- Gives a plastic end cap a metal thread for greasing a linear carriage.
- Takes either a grease nipple with a 6 mm long M6 x 0.75 taper thread or a 6 mm long M6 x 0.75 set screw as a plug. Users swap the two.
- Datum: the cap's outer face, with the port axis square to it. The cap is 10 mm thick and is moulded round the part.
- Grease must pass straight through to a 6.4 mm passage that begins 7 mm below the outer face.
- Loads: tightening torque of the nipple, and the grease gun's pressure.
- Oil, coolant mist, up to 70 °C.
- Quantity: 100,000 a year.

A taper thread can wear and split a thread cut in plastic, so the port is a brass sleeve. C360 cuts freely, and the part is knurled, drilled, tapped and parted off from 8 mm bar in one turning job.

The length of 7 mm takes the whole plug with 1 mm over. The outside diameter leaves 1 mm of brass round the M6 thread. It also gives the sleeve a 0.8 mm shoulder round the 6.4 mm passage. The knurl carries the tightening torque into the plastic. The bore runs right through, so grease passes and the sleeve can sit on a pin in the cap's mould.

The model, in CadQuery:

```python
"""Port insert. Z runs outward from its inner end; the cap's outer face is at z = 7.

The outside is knurled; the knurl is not drawn.
"""

import cadquery as cq

PORT_D = 6
INSERT_D = 8
INSERT_L = 7
bore = PORT_D

result = (
    cq.Workplane("XY")
    .circle(INSERT_D / 2)
    .circle(bore / 2)
    .extrude(INSERT_L)
)
```
